This upright plate carries a stepper motor at the end of a ball screw stage and takes the screw's thrust toward the motor, 700 N in work and 1,200 N at peak, so that the motor takes none. From the bed's underside and centreline, the bed (42 mm wide, 25 high) has M5 threads at ±10, height 10, and slip holes for 3 mm dowels at ±17.5, height 8; the common axis is at height 43. The motor is NEMA 23: 56.4 mm square, M4 on a 47.14 square, pilot 38.1 x 1.6, shaft 6.35. A NEMA 17 face, M3 on a 31 square with a pilot 22 x 2, must fit as well. The thrust bearing, 17.45 across, extends from the bed's end plane to 3.6 mm beyond it; a 20 mm coupling turns round its first 1.5 mm. 1,500 a year, indoors.

Bearing and motor pilots share one axis, so pockets from both faces have to leave a web between them. In 8 mm of 6061-T6 the bearing pocket goes 3.6 deep and the pilot seats 2.1, which leaves 2.3 mm. At peak thrust its edge shears at 1,200 / (π x 18 x 2.3) = 9 MPa; bending is estimated at 69 MPa and should be tested.

On the bed side, a mouth 22.1 x 2 lets the coupling turn with 1 mm round it, and an 18 mm pocket below holds the bearing. On the motor side, a 38.2 x 1.7 recess takes the large pilot. The smaller motor's pilot reaches 0.3 into its own 22.1 seat. Its M3 screws enter from the bed side, and the heads of the lower two reach 0.25 mm below the bed's top, so these go into their counterbores before the plate goes on the bed. A 7 mm hole passes the shaft.

The outline, 56 x 71 mm, ends level with the motor's top. At the foot, between and beside the screw counterbores, peak bending is 1,200 x 33 / (38 x 8² / 6) = 98 MPa, of 276. Pilots and dowel holes are milled in one holding for alignment, then the plate is turned over.

CAD program (CadQuery, mm):

```python
"""Motor plate. Lies on the face that meets the bed; y is the height above the bed's underside."""

import cadquery as cq

AXIS_Z = 43  # screw and motor axis
EDGE = 0.3  # broken edges and hole mouths
LEAD_IN = 0.5  # chamfer of seats and pilots
CLEAR = {2: 2.2, 3: 3.4, 5: 5.3}
PIN_PRESS_D = 2.98
BED_L = 197
PORT_Y = 10
PORT_Z = 10
DOWEL_Y = 17.5
DOWEL_Z = 8
PLATE_T = 8
MOUNT_W, MOUNT_H, MOUNT_R = 56, 71, 4
PLATE_LIFT = 0.2  # the bed stands on the host's table and the plates stay off it
PLATE_SINK_D, PLATE_SINK = 9, 5.2  # counterbores of the M5 plate screws
NEMA23_PITCH = 47.14
PILOT_SEAT_D, PILOT_SEAT = 38.2, 1.7  # recess for the NEMA 23 pilot; the NEMA 17 pilot, 2 high, reaches past it into its own seat
NEMA17_PITCH, NEMA17_SEAT_D = 31, 22.1  # NEMA 17 face, for the smaller motor
NEMA17_SEAT, SHAFT_HOLE_D = 2.1, 7  # depth of that seat, and the shaft's way through the web behind the thrust bearing
MOUTH_D, MOUTH_DEPTH = 22.1, 2  # the coupling's end turns in this recess
NEMA17_SINK_D, NEMA17_SINK = 6, 3.5  # counterbores for M3
COUPLING_L = 25
COUPLING_IN_PLATE = 1.5
THRUST_WASHER_T = 0.8
THRUST_CAGE_W = 2
THRUST_SEAT_D, THRUST_IN_COUPLING = 18, 1.5  # the thrust bearing lies in a recess of the coupling's end and a pocket of the motor plate
PORTS = [(side * PORT_Y, PORT_Z) for side in (-1, 1)]
DOWELS = [(side * DOWEL_Y, DOWEL_Z) for side in (-1, 1)]
COUPLING_X = BED_L + COUPLING_IN_PLATE - COUPLING_L
THRUST_X = COUPLING_X + COUPLING_L - THRUST_IN_COUPLING
THRUST_POCKET = THRUST_X + 2 * THRUST_WASHER_T + THRUST_CAGE_W - BED_L


def rim(d, z):
    """A test for round edges of diameter d at height z."""
    return lambda e: e.geomType() == "CIRCLE" and abs(e.radius() - d / 2) < 1e-3 and abs(e.Center().z - z) < 1e-3


top = cq.Workplane("XY", origin=(0, 0, PLATE_T))
motor_face = cq.Workplane("XY", origin=(0, AXIS_Z, PLATE_T))
web_face = cq.Workplane("XY", origin=(0, AXIS_Z, PLATE_T - NEMA17_SEAT))
bed_face = cq.Workplane(cq.Plane(origin=(0, AXIS_Z, 0), xDir=(1, 0, 0), normal=(0, 0, -1)))

plate = (
    cq.Workplane("XY")
    .center(0, PLATE_LIFT + MOUNT_H / 2)
    .rect(MOUNT_W, MOUNT_H)
    .extrude(PLATE_T)
    .edges("|Z")
    .fillet(MOUNT_R)
    .faces("|Z")
    .edges()
    .chamfer(EDGE)
)

# motor side: pilot seats and threads
plate = (
    plate.copyWorkplane(motor_face)
    .circle(PILOT_SEAT_D / 2)
    .cutBlind(-PILOT_SEAT)
    .edges()
    .filter(rim(PILOT_SEAT_D, PLATE_T))
    .chamfer(LEAD_IN)
    .copyWorkplane(motor_face)
    .circle(NEMA17_SEAT_D / 2)
    .cutBlind(-NEMA17_SEAT)
    .copyWorkplane(motor_face)
    .rarray(NEMA23_PITCH, NEMA23_PITCH, 2, 2)
    .cskHole(4, 4 + EDGE, 90)
)

# bed side: coupling recess and thrust bearing pocket
plate = (
    plate.copyWorkplane(bed_face)
    .circle(MOUTH_D / 2)
    .cutBlind(-MOUTH_DEPTH)
    .copyWorkplane(bed_face)
    .circle(THRUST_SEAT_D / 2)
    .cutBlind(-THRUST_POCKET)
    .edges()
    .filter(rim(THRUST_SEAT_D, MOUTH_DEPTH))
    .chamfer(EDGE)
)

# shaft hole through the web
plate = plate.copyWorkplane(web_face).cskHole(SHAFT_HOLE_D, SHAFT_HOLE_D + 2 * EDGE, 90)

# plate screws and dowels
plate = (
    plate.copyWorkplane(top)
    .pushPoints(PORTS)
    .cboreHole(CLEAR[5], PLATE_SINK_D, PLATE_SINK)
    .edges()
    .filter(rim(PLATE_SINK_D, PLATE_T))
    .chamfer(EDGE)
    .copyWorkplane(top)
    .pushPoints(DOWELS)
    .cskHole(PIN_PRESS_D, PIN_PRESS_D + 2 * EDGE, 90)
)

# screws of the smaller motor
plate = (
    plate.copyWorkplane(bed_face)
    .rarray(NEMA17_PITCH, NEMA17_PITCH, 2, 2)
    .cboreHole(CLEAR[3], NEMA17_SINK_D, NEMA17_SINK)
)

result = plate
```
